Under a drone's nose goes a box that holds its forward sensors. Measure from the aircraft's centre, nose at −x, z from the arms' plane.

It hangs from a plate whose underside is at z = 28, by four screws from above at (−208, ±66) and (−278, ±92). The plate ends at x = −288. On it stands the hull, whose front leans from x = −292 at z = 30 to x = −300 at z = 61.5. Two radars, 140 × 50 mm and 170 g each, look forward one above the other at z = 31 and −23. Each has four 3.4 mm holes, 76 mm to either side and 18 mm above and below its centre. Their cables leave from the back at y = 0, at z = 16 and −23. A twin camera of 140 g hangs below, with M3 threads at (−290, ±22) and its cable at (−284, 0).

Three 4 mm cables arrive from behind at y = 0, z = 0. Keep between x = −310 and −188, and below z = 60. A hard landing gives 9 g. It flies in rain and sun. Build rate: 30 a year.

At 9 g the sensors pull with 0.48 × 88 = 42 N, little for four screws. The difficulty is form: a thin box with one thick face and inside bosses. Vacuum forming can't give those, so I print it in ASA, which stands sun and rain.

Walls and floor are 1.8 mm and the top is open. The front is a panel 7 mm thick, 166 mm wide and 109 mm high. It rises to z = 59, past the plate's front edge, because the upper radar sits that high. Its thickness gives the radars' eight thread-forming screws something to bite.

The box stands on its floor to print. The lower side and rear edges are cut at 45°, a slope that prints cleanly. Four 8 mm bosses, ribbed to the walls, take the screws from the plate.

Cables enter by a 20 mm hole at the back and leave by 14 mm holes behind the radars and a 10 mm one above the camera.

The top is open for 13 mm between the plate's edge and the panel, and water running down the hull beside the panel drops in. With no drain it would gather round the camera's cable, so the floor has two 4 mm drain holes at (−298, ±70), one on each side of the camera. The camera closes the cable's hole from below, and a plain hole would fill before the drains took the water. A rim round it therefore stands 3 mm above the floor.

The model, in FreeCAD:

```python
"""Chin. The faceted box under the nose, with a tall front for the two radars."""

import FreeCAD as App
import Part
from FreeCAD import Vector

CLEAR = {3: 3.4, 4: 4.5, 5: 5.5, 6: 6.6}
PILOT_D, PILOT_DEEP, BOSS_D = 2.3, 12, 8  # bosses for 2.9 mm thread-forming screws
ROOT_H = 56
GROMMET_HOLE = 20
CHIN_PLAN, CHIN_LOW, CHIN_WALL = [(-190, 68), (-272, 104), (-308, 92)], -58, 1.8
CHIN_FACETS, CHIN_BROW, CHIN_FRONT_T = (24, 34), 59, 7
CHIN_SCREWS = [(x, side * y) for x, y in ((-208, 66), (-278, 92)) for side in (-1, 1)]
CHIN_X = CHIN_PLAN[-1][0]
RADAR_EARS = (76, 18)
RADAR_ZS = (31, -23)
RADAR_WAYS, RADAR_WAY_D = (16, -23), 14
EYE_X = -298
EYE_SCREW_Y = 22
EYE_RIM = (14, 3)  # keeps water on the floor from the camera's cable: diameter, height above the floor
CHIN_DRAINS, DRAIN_D = [(-298, -70), (-298, 70)], 4  # one on each side of the camera


def both_sides(half):
    """An outline that is symmetric about the x axis, from its half at +y."""
    return [*half, *[(x, -y) for x, y in reversed(half)]]


def facing(point, way):
    """A place at point whose z axis points along way."""
    return App.Placement(point, App.Rotation(Vector(0, 0, 1), way))


def rod(start, way, diameter, length):
    return Part.makeCylinder(diameter / 2, length, Vector(*start), Vector(*way))


def bores(points, z, diameter, depth):
    """Upright holes from z: downward, or upward if depth is negative."""
    way = (0, 0, -1 if depth > 0 else 1)
    return [rod((x, y, z), way, diameter, abs(depth)) for x, y in points]


EYE_FEET = [(8, -EYE_SCREW_Y), (8, EYE_SCREW_Y)]
RADAR_HOLES = [(x * RADAR_EARS[0], y * RADAR_EARS[1]) for x in (-1, 1) for y in (-1, 1)]


def chin_body(inset):
    side_cut, back_cut = CHIN_FACETS
    points = [Vector(x, y, CHIN_LOW + inset) for x, y in both_sides(CHIN_PLAN)]
    plan = Part.Face(Part.makePolygon(points + points[:1]))
    if inset:
        plan = plan.makeOffset2D(-inset, 2)
    body = plan.extrude(Vector(0, 0, ROOT_H / 2 - CHIN_LOW - inset))
    outside = Part.makeBox(1000, 1000, 300, Vector(-500, -500, 0))
    for point, way in [((CHIN_PLAN[0][0], 0, CHIN_LOW + back_cut), (1, 0, -1)), *[((0, s * CHIN_PLAN[1][1], CHIN_LOW + side_cut), (0, s, -1)) for s in (-1, 1)]]:
        normal = Vector(*way).normalize()
        place = facing(Vector(*point) - normal * inset, normal)
        body = body.cut(outside.transformed(place.toMatrix()))
    return body


RADAR_SCREWS = [(y, z + dz) for z in RADAR_ZS for y, dz in RADAR_HOLES]
EYE_SCREWS = [(EYE_X + x, y) for x, y in EYE_FEET]
EYE_WAY = (EYE_X + 14, 0)

shell = chin_body(0).cut(chin_body(CHIN_WALL))

front_w = 2 * RADAR_EARS[0] + 14
front = Part.makeBox(CHIN_FRONT_T, front_w, CHIN_BROW - CHIN_LOW - 8, Vector(CHIN_X, -front_w / 2, CHIN_LOW + 8))
front = front.makeFillet(6, [e for e in front.Edges if e.BoundBox.XLength > CHIN_FRONT_T / 2])

added = [front]
for x, y in CHIN_SCREWS:
    added.append(rod((x, y, ROOT_H / 2), (0, 0, -1), BOSS_D, PILOT_DEEP + 3))
    corner = Vector(x - BOSS_D / 4, y if y > 0 else y - 9, ROOT_H / 2 - PILOT_DEEP - 3)
    added.append(Part.makeBox(BOSS_D / 2, 9, PILOT_DEEP + 3, corner))
added.append(rod((*EYE_WAY, CHIN_LOW), (0, 0, 1), EYE_RIM[0], CHIN_WALL + EYE_RIM[1]))
chin = shell.multiFuse(added).removeSplitter()

holes = bores(CHIN_SCREWS, ROOT_H / 2, PILOT_D, PILOT_DEEP)
for y, z in RADAR_SCREWS:
    holes.append(rod((CHIN_X, y, z), (1, 0, 0), PILOT_D, CHIN_FRONT_T))
for z in RADAR_WAYS:
    holes.append(rod((CHIN_X, 0, z), (1, 0, 0), RADAR_WAY_D, CHIN_FRONT_T))
holes.append(rod((CHIN_PLAN[0][0], 0, 0), (-1, 0, 0), GROMMET_HOLE, CHIN_WALL))
holes += bores(EYE_SCREWS, CHIN_LOW, CLEAR[3], -CHIN_WALL)
holes += bores([EYE_WAY], CHIN_LOW, 10, -CHIN_WALL - EYE_RIM[1])
holes += bores(CHIN_DRAINS, CHIN_LOW, DRAIN_D, -CHIN_WALL)

result = chin.cut(holes)
Part.show(result)
```
